- A 290 kg traction battery stands crosswise in a truck's steel box. This part keeps it from sliding sideways when the truck corners.
- Datum: the inner face of the box's end wall. The battery's end face is 48.15 mm from it.
- The battery's end is 281 mm long and 627 mm high, in a steel tray.
- Two stops act at each end, one low and one high. At one end the wall is a door, and the stops come away with it.
- Sideways play of the battery: at most 5 mm at each end, but enough to slide it in freely.
- Load: 1.4 kN on each stop, at 1 g.
- Acid mist is possible.
- Yearly need: 240.

All that is asked is a stiff filler for a 48 mm gap. A piece of 44.45 mm square steel tube does it with a single saw cut at each end, and no bending or machining. It leaves 3.7 mm to the tray, inside the 5 mm allowed.

The tube lies level along the battery's end and is welded to the wall. Its 240 mm length supports most of the 281 mm tray, and stays about 20 mm short of each corner.

The push passes through the tube's two level walls, each 4.76 mm thick: 1,400 / (2 x 4.76 x 240) = 0.6 MPa. Strength doesn't matter here, so mild steel is enough. Paint protects it together with the wall that it is welded to.

The part in build123d (millimetres):

```python
"""Battery stop, drawn upright: its length runs along z, and lies level in the truck. The origin is the tube's middle, 22.2 mm from the wall's inner face."""

import math
from build123d import *

T5 = 4.76
POST = 44.45
POST_WALL = T5
BATTERY_STOP_L = 240
CUT = Mode.SUBTRACT


def rectangle(x0, y0, x1, y1, r=0):
    return [(x0, y0, r), (x1, y0, r), (x1, y1, r), (x0, y1, r)]


def edges_through(points, closed=False):
    """Lines from corner to corner, with an arc at each corner that has a radius."""
    at, turns = [Vector(p[0], p[1]) for p in points], []
    for k, p in enumerate(points):
        if len(p) < 3 or not p[2] or not (closed or 0 < k < len(at) - 1):
            turns.append((at[k], None, at[k]))
            continue
        a, b = (at[k - 1] - at[k]).normalized(), (at[(k + 1) % len(at)] - at[k]).normalized()
        half = math.acos(a.dot(b)) / 2
        leg, rise = p[2] / math.tan(half), p[2] / math.sin(half) - p[2]
        turns.append((at[k] + a * leg, at[k] + (a + b).normalized() * rise, at[k] + b * leg))
    edges = []
    for k, (start, middle, end) in enumerate(turns):
        if middle is not None:
            edges.append(Edge.make_three_point_arc(start, middle, end))
        onward = turns[(k + 1) % len(at)][0]
        if (closed or k < len(at) - 1) and (onward - end).length > 1e-6:
            edges.append(Edge.make_line(end, onward))
    return edges


def outline(points):
    return Face(Wire(edges_through(points, closed=True)))


def slab(shape, low, high, plane=Plane.XY, mode=Mode.ADD):
    """Extrudes an outline that lies on the plane from low to high."""
    face = outline(shape) if isinstance(shape, list) else shape
    extrude(plane.offset(low) * face, amount=high - low, dir=plane.z_dir, mode=mode)


def block(x0, y0, z0, x1, y1, z1, r=0, mode=Mode.ADD):
    slab(rectangle(x0, y0, x1, y1, r), z0, z1, mode=mode)


def square_tube(low, high):
    block(-POST / 2, -POST / 2, low, POST / 2, POST / 2, high, 6)
    block(POST_WALL - POST / 2, POST_WALL - POST / 2, low, POST / 2 - POST_WALL, POST / 2 - POST_WALL, high, 6 - POST_WALL, CUT)


with BuildPart() as stop:
    square_tube(-BATTERY_STOP_L / 2, BATTERY_STOP_L / 2)

result = stop.part
```
